- The outer part of a drone's folding arm. It carries a motor pod. 480 a year.
- Datum: the fold joint's face, measured outward.
- Fold socket: 35.1 mm bore, floor at 13, mouth at 70, bonded. A 3.2 mm rivet enters from each side at 42.
- Pod clamp: 35 mm bore from 205 to its stop at 240. At 221 a 3.2 mm rivet enters from above and a 3 mm pin from below. The pin sets the rotor upright.
- Rotor axis at 300, with 153 N of lift at most.
- Two power leads and a signal pair run through the inside.
- Rotor vibration, sun and spray mist.

The worst bending is at the socket's mouth: 153 x 0.230 = 35 N m. A 35 mm tube with a 2 mm wall has a section modulus of 1,619 mm³, so the stress is 22 MPa. The 31 mm bore leaves ample room for the leads.

I saw it from phenolic laminate tube, which doesn't conduct if a lead chafes. It is 227 mm long and reaches from the socket's floor to the pod's stop, so both ends are located.

The rivet holes at the fold are 3.3 mm and lie at the sides, where lift causes little stress. At the pod the holes must be above and below, but the moment there is only 153 x 0.079 = 12 N m. The lower one is 3.1 mm, a close fit on the pin, because it sets the rotor's angle.

Phenolic is soft. The arm's stiffness must be tested, and a stiffer laminate may be needed.

CAD program (FreeCAD, mm):

```python
"""Outer tube. X runs outward from the drone's centre: the fold joint's face is at x = 395, the rotor's axis at x = 695. Z is up."""

import FreeCAD as App
import Part
from FreeCAD import Vector

X = Vector(1, 0, 0)
Y = Vector(0, 1, 0)
Z = Vector(0, 0, 1)
SLIP = 0.1  # the pod's pin in its hole
FOLD_R, ROTOR_R = 395, 695
TUBE_D, TUBE_WALL = 35, 2
FOLD_RIVET = 42
RIVET_HOLE = 3.3
FOLD_FLOOR = 13
TUBE_STOP = -60
POD_RIVET_X = -79
POD_PIN_D = 3


def hole(part, at, along, d, depth):
    return part.cut(Part.makeCylinder(d / 2, depth, at, along))


def cross_hole(part, at, along, d, length):
    return hole(part, at - along * (length / 2), along, d, length)


OUTER_TUBE = (FOLD_R + FOLD_FLOOR, ROTOR_R + TUBE_STOP, (FOLD_R + FOLD_RIVET,))
POD_HOLES = ((Z, RIVET_HOLE), (-Z, POD_PIN_D + SLIP))


def drilled_tube(d, wall, start, end, holes=(), hole_d=0):
    at = Vector(start, 0, 0)
    part = Part.makeCylinder(d / 2, end - start, at, X)
    part = part.cut(Part.makeCylinder(d / 2 - wall, end - start, at, X))
    for x in holes:
        part = cross_hole(part, Vector(x, 0, 0), Y, hole_d, d + 2)
    return part


part = drilled_tube(TUBE_D, TUBE_WALL, *OUTER_TUBE, RIVET_HOLE)
for way, d in POD_HOLES:
    part = hole(part, Vector(ROTOR_R + POD_RIVET_X, 0, 0), way, d, TUBE_D)

result = part
Part.show(result)
```
